This is the body of a weatherproof thermal camera that hangs on one side of a tilting head. Distances are from its front face.

Two end plates close it, 78.8 × 80.8 mm with 7.4 mm corners and 10 mm thick. Their outer 6.2 mm is 0.4 mm larger all round. Each has M3 threads top and bottom, 4.5 mm in, and an O-ring 7.8 mm in that stands 0.45 mm proud.

The tilt shaft's hub sits inside the wall facing the head, at mid-height, 74 mm back. Its 24 mm nose passes the wall, with four M3 threads on a 17 mm radius, at 45° to the vertical. The camera ends 98 mm back and stands on a block with M3 screws from below, ±14 mm across, 32 and 68 mm back. A sun hood needs two M3 threads on top, 50.5 and 62.5 mm back.

Keep within 90 mm of the tilt axis: the screw heads on the head's foot lie 90.7 mm below it. 100 a year, IP54; the hub and all screws through the walls are bedded in sealant.

A tube with two identical ends is a length of profile. Milled from solid, an 84 × 86 × 113 mm block weighs 2.2 kg, of which 0.3 kg would remain. So it is sawn from extruded 6063-T6 with 3 mm walls, then milled, drilled and powder coated. The seats, the hub's hole and the threads are masked, for a coat of 0.06 to 0.1 mm would jam the plates and the hub.

The length of 113 mm leaves 5 mm between the camera's end and the rear plate. The farthest corner swings 86 mm from the tilt axis.

Each end is milled to a stepped seat. The inner part, 79 × 81 mm, leaves 0.1 mm round the plate and squeezes the O-ring by 0.35 mm. The outer 6.2 mm is 0.4 mm wider all round, so the ring slides past the screw holes untouched and cannot be cut there. A 30° slope between the two leads it in.

The mouth's wall is still 2.1 mm, enough for an M3 countersink 1.7 mm deep. Countersinks at the hub and under the camera keep those heads flush too.

The part in CadQuery (millimetres):

```python
"""Thermal housing. The origin is the middle of the front face, z points forward, y up."""

import math
import cadquery as cq

CLEAR = {1.6: 1.8, 3: 3.4, 4: 4.5, 5: 5.5, 6: 6.6, 8: 9}
SUNK = 2.24  # head of an ISO 10642 screw, in diameters
CAMERA_FRONT = 74
CAMERA_W = 84
CAMERA_H = 86
CAMERA_L = 113
CAMERA_R = 10
CAMERA_WALL = 3
SEAT_WALL = 2.5
FACE_T = 10
FACE_BOLT_Z = 4.5
MOUTH_STEP, MOUTH_DEEP, MOUTH_SLOPE, MOUTH_EDGE = 0.4, 6.2, 30, 0.3  # the seat's wider mouth lets the O-ring pass the screw holes unsqueezed
FACE_SEAT = (CAMERA_W - 2 * SEAT_WALL, CAMERA_H - 2 * SEAT_WALL, CAMERA_R - SEAT_WALL)
SLED_Z = -50
SLED_BOLTS = [(a * 14, SLED_Z + b * 18) for a in (1, -1) for b in (1, -1)]
SIDE_HUB_PILOT = 24
SIDE_HUB_BOLT_R = 17
HOOD_BOLT = 6


def tan(degrees):
    return math.tan(math.radians(degrees))


def pad(width, length, radius, depth, z=0, taper=0):
    """A rounded rectangle, extruded backward from z."""
    outline = cq.Sketch().rect(width, length).vertices().fillet(radius)
    return cq.Workplane("back", origin=(0, 0, z)).placeSketch(outline).extrude(depth, taper=taper)


CAP_BOLTS = [-FACE_BOLT_Z, FACE_BOLT_Z - CAMERA_L]
HOOD_TAPS = [s * HOOD_BOLT - CAMERA_L / 2 for s in (1, -1)]


def wider(width, length, radius, by):
    return width + 2 * by, length + 2 * by, radius + by


def end_seat():
    """The room for an end plate: lead-in, mouth, a slope that squeezes the O-ring, and the sealing face."""
    room = pad(*FACE_SEAT, FACE_T).union(pad(*wider(*FACE_SEAT, MOUTH_STEP), MOUTH_DEEP))
    for z, by, step, slope in ((0, MOUTH_STEP + MOUTH_EDGE, MOUTH_EDGE, 45), (-MOUTH_DEEP, MOUTH_STEP, MOUTH_STEP, MOUTH_SLOPE)):
        room = room.union(pad(*wider(*FACE_SEAT, by), step / tan(slope), z, slope))
    return room


room = end_seat()
housing = (
    pad(CAMERA_W, CAMERA_H, CAMERA_R, CAMERA_L)
    .cut(pad(CAMERA_W - 2 * CAMERA_WALL, CAMERA_H - 2 * CAMERA_WALL, CAMERA_R - CAMERA_WALL, CAMERA_L))
    .cut(room)
    .cut(room.mirror("XY", (0, 0, -CAMERA_L / 2)))
)

# where the tilt axis meets the wall that faces the head
housing = (
    housing.copyWorkplane(cq.Workplane("YZ", origin=(CAMERA_W / 2, 0, -CAMERA_FRONT)))
    .hole(SIDE_HUB_PILOT, CAMERA_WALL)
    .polarArray(SIDE_HUB_BOLT_R, 45, 360, 4)
    .cskHole(CLEAR[3], SUNK * 3, 90, CAMERA_WALL)
)

# top wall: local x runs along z
top = cq.Workplane("ZX", origin=(0, CAMERA_H / 2, 0))
housing = (
    housing.copyWorkplane(top)
    .pushPoints([(z, 0) for z in CAP_BOLTS])
    .cskHole(CLEAR[3], SUNK * 3, 90, CAMERA_WALL)
    .copyWorkplane(top)
    .pushPoints([(z, 0) for z in HOOD_TAPS])
    .hole(3, CAMERA_WALL)
)

# bottom wall
housing = (
    housing.copyWorkplane(cq.Workplane("XZ", origin=(0, -CAMERA_H / 2, 0)))
    .pushPoints([(0, z) for z in CAP_BOLTS] + SLED_BOLTS)
    .cskHole(CLEAR[3], SUNK * 3, 90, CAMERA_WALL)
)

result = housing
```
